A servo motor behind a robot's elbow drives a wrist shaft through one pair of spur gears. The pinion on the motor is to be designed. All lengths start at the shoulder of the motor's shaft.

1. The shaft is 24 mm in diameter and 40 mm long, with an 8 x 7 x 32 key and an M8 thread in the end. The end screw has a washer of 28 x 5 mm.
2. The gear has 75 teeth, module 1.5, 20°, and lies from 29 to 47 mm. The centres are 101.25 mm apart.
3. The motor sits on a plate that ends at 25 mm. It is changed with the pinion on, through the plate's 95 mm bore.
4. 19 N m at most, in both directions, at about 3,000 rpm, greased.
5. Yearly need: 300.

Centre distance and mating gear fix the teeth: 2 x 101.25 / 1.5 - 75 = 60. The tip circle is then 93 mm, which passes the 95 mm bore with 1 mm all round.

The toothed part covers the gear's full 18 mm, from 29 to 47 mm, which keeps it 4 mm clear of the plate. A 42 mm hub reaches back to the shaft's shoulder. The bore is 41 mm deep, 1 mm longer than the shaft, so the end screw pulls the pinion tight. A 32 mm counterbore sinks the washer.

The load is light: 19 / 0.045 = 420 N at the teeth, some 36 MPa at the root. Wear over years of reversing matters more, so the steel is 16MnCr5, case-hardened. The blank is turned, the keyway broached and the teeth hobbed, all before hardening. After it the bore is ground, and then the flanks, so that the teeth run true on the shaft.

The part in build123d (millimetres):

```python
"""Bend pinion. Its z starts at the motor's flange: the shaft's shoulder is at z = 5, so each z here is 5 more than the brief's length."""

import math
from collections import namedtuple
from build123d import *

Z = Vector(0, 0, 1)
Key = namedtuple("Key", "w h length sunk")  # DIN 6885 A
WRIST_KEY = Key(8, 7, 32, 4)
STEP = 0.5  # lead-in of turned pieces
Teeth = namedtuple("Teeth", "module count backlash")
ROLL_PINION_TEETH, ROLL_TEETH, BEND_PINION_TEETH, BEND_TEETH = (Teeth(1.5, count, 0.1) for count in (55, 80, 60, 75))


def tip(teeth):
    return teeth.module * (teeth.count + 2)


BEND_PINION = (5, [(42, 34), (tip(BEND_PINION_TEETH), 52), (42, 54)], [(24, 46), (32, 54)])


def shape(corners):
    """A face through corners (x, y) or (x, y, radius)."""
    points, edges, ends = [Vector(*c[:2]) for c in corners], [], []
    for k, corner in enumerate(corners):
        before, after = (points[k - 1] - points[k]).normalized(), (points[(k + 1) % len(points)] - points[k]).normalized()
        back = corner[2] / math.tan(math.radians(before.get_angle(after)) / 2) if corner[2:] else 0
        ends.append((points[k] + before * back, points[k] + after * back))
        if back:
            edges.append(Edge.make_tangent_arc(ends[k][0], -before, ends[k][1]))
    edges += [Edge.make_line(a[1], b[0]) for a, b in zip(ends, ends[1:] + ends[:1]) if (a[1] - b[0]).length > 1e-6]
    face = Face(Wire(edges))
    return face if face.normal_at().Z > 0 else -face


def rectangle(width, height, radius=0, x=0, y=0):
    return shape([(x + a * width / 2, y + b * height / 2, radius) for a, b in ((-1, -1), (1, -1), (1, 1), (-1, 1))])


def section(corners):
    """A half section (radius, z) to revolve about Z."""
    return shape(corners).moved(Plane.XZ.location)


def steps(start, runs):
    """(radius, z) along runs (diameter, end) and cones (diameter, diameter, end)."""
    points = []
    for run in runs:
        points += [p for p in ((run[0] / 2, start), (run[-2] / 2, run[-1])) if p not in points[-1:]]
        start = run[-1]
    return points


def turned_corners(start, outside, inside, lead=STEP):
    """The half section of a turned piece, anticlockwise, with a lead-in on each square edge."""
    inner, end = steps(start, inside), outside[-1][-1]
    if not inner or inner[-1][1] < end:
        inner += [(0, inner[-1][1] if inner else start), (0, end)]
    points, corners = [Vector(*p) for p in steps(start, outside) + inner[::-1]], []
    for before, point, after in zip(points[-1:] + points, points, points[1:] + points[:1]):
        a, b = before - point, after - point
        size = min(lead, a.length / 3, b.length / 3) if point.X and abs(a.dot(b)) < 1e-6 and a.cross(b).Z < 0 else 0
        corners += [point + a.normalized() * size, point + b.normalized() * size] if size else [point]
    return [(p.X, p.Y) for p in corners]


def turned(*sizes):
    return section(turned_corners(*sizes))


def flank(teeth, radius):
    """Half the angle of a tooth gap at this radius: 20 degree involute."""
    pitch, angle = teeth.module * teeth.count / 2, math.radians(20)
    roll = math.acos(min(1, pitch * math.cos(angle) / radius))
    return (math.pi * teeth.module / 2 + teeth.backlash) / (2 * pitch) + math.tan(roll) - roll - (math.tan(angle) - angle)


def polar(radius, angle):
    return Vector(radius * math.cos(angle), radius * math.sin(angle))


def tooth_gap(teeth):
    """The gap that the hob cuts on +X."""
    m, pitch = teeth.module, teeth.module * teeth.count / 2
    foot = max(pitch - 1.25 * m, pitch * math.cos(math.radians(20)))
    radii = (foot, pitch, pitch + 1.2 * m)
    left, right = ([polar(r, side * flank(teeth, r)) for r in radii] for side in (1, -1))
    root = [polar(pitch - 1.25 * m, side * flank(teeth, foot)) for side in (1, -1)]
    inner = [left[0], *(root if foot > pitch - 1.25 * m else []), right[0]]
    edges = [Edge.make_three_point_arc(*left), Edge.make_three_point_arc(*right), Edge.make_line(left[2], right[2]), *map(Edge.make_line, inner, inner[1:])]
    return Face(Wire(edges))


def tooth_gaps(teeth, z):
    gap = tooth_gap(teeth)
    return [gap.moved(Pos(0, 0, z) * Rot(0, 0, 360 * k / teeth.count)) for k in range(teeth.count)]


def keyway_top(bore, key):
    return bore / 2 + key.h - key.sunk + 0.3


def hub_keyway(bore, key, z):
    return rectangle(keyway_top(bore, key), key.w, 0, keyway_top(bore, key) / 2).moved(Pos(0, 0, z))


def round_piece(*sizes):
    with BuildPart() as piece:
        revolve(turned(*sizes))
    return piece.part


def hobbed(blank, teeth, z0, z1):
    with BuildPart() as gear:
        add(blank)
        extrude(tooth_gaps(teeth, z0), z1 - z0, dir=Z, mode=Mode.SUBTRACT)
    return gear.part


def teeth_span(sizes, teeth):
    """From where to where a turned blank has the diameter of these teeth."""
    return [z for r, z in steps(*sizes[:2]) if r == tip(teeth) / 2]


sizes = BEND_PINION
teeth = BEND_PINION_TEETH
key = WRIST_KEY

bore, end = sizes[2][0]
with BuildPart() as gear:
    add(hobbed(round_piece(*sizes), teeth, *teeth_span(sizes, teeth)))
    extrude(hub_keyway(bore, key, sizes[0]), end - sizes[0], mode=Mode.SUBTRACT)

result = gear.part
```
